The fixed bearing of a ball screw must be held in its aluminium block against 2 kN of thrust. Its outer race is 42 mm in diameter, and its front lies 12 mm behind the block's inner face. The race offers a flat from 34 to 42 mm; inside that is the seal, and then the turning inner race. The block has an M45 x 1.5 thread, 10 mm deep from the inner face, and a 3 mm relief behind it.

The slide's carriage comes right up to that inner face at the end of its travel, so nothing may stand out. The holding piece goes in from this side, is tightened to 28 Nm and has to come out again when the bearing is changed. One slide needs one, so 500 a year.

The thread ends before the bearing begins, so the ring has a nose: 2.5 mm long and 41.5 mm in diameter, it passes the relief and presses on the race. Its 34 mm bore keeps it off the seal and the inner race.

At 11.5 mm overall it stays 0.5 mm below the block's face. The M45 x 1.5 thread is 9 mm long. With a friction arm of about 6.5 mm, 28 Nm give 28 / 0.0065 = 4.3 kN, twice the thrust.

It is turned from free-cutting steel bar and blackened. There is only 5.5 mm between bore and thread, so the two spanner holes are 3 mm in diameter, near the middle of that width, and 4 mm deep.

CAD program (build123d, mm):

```python
"""Bearing ring. z = 0 is the end of the nose, which presses on the race; the block's inner face lies at z = 12."""

from build123d import *

SINK = 0.3  # chamfer on both edges of the bore and on the nose's outer edge
SIDES = (-1, 1)
FIXED_SEAL = 34
BEARING_RING_D = 45
BEARING_RING_L = 11.5
BEARING_RING_NOSE = 2.5
SPANNER_D, SPANNER_L = 3, 4
NOSE_D, BEARING_SPANNER_R = 41.5, 19.3
HIGH = (Align.CENTER, Align.CENTER, Align.MAX)


def drilled(places, d, depth, sink=0):
    with Locations(*places):
        Cylinder(d / 2, depth, align=HIGH, mode=Mode.SUBTRACT)
        if sink:
            Cone(d / 2, d / 2 + sink, sink, align=HIGH, mode=Mode.SUBTRACT)


def turned(outline):
    """Half section through the z axis, from (diameter, z) corners; a third number chamfers that corner."""
    with BuildSketch(Plane.XZ) as section:
        with BuildLine():
            Polyline([(corner[0] / 2, corner[1]) for corner in outline], close=True)
        make_face()
        for d, z, size in (corner for corner in outline if len(corner) > 2):
            chamfer(section.vertices().sort_by_distance((d / 2, z, 0))[0], size)
    return section.sketch


with BuildPart() as ring:
    revolve(turned([(FIXED_SEAL, 0, SINK), (NOSE_D, 0, SINK), (NOSE_D, BEARING_RING_NOSE), (BEARING_RING_D, BEARING_RING_NOSE, 1),
                    (BEARING_RING_D, BEARING_RING_L, 1), (FIXED_SEAL, BEARING_RING_L, SINK)]), Axis.Z)
    drilled([(side * BEARING_SPANNER_R, 0, BEARING_RING_L) for side in SIDES], SPANNER_D, SPANNER_L)

result = ring.part
```
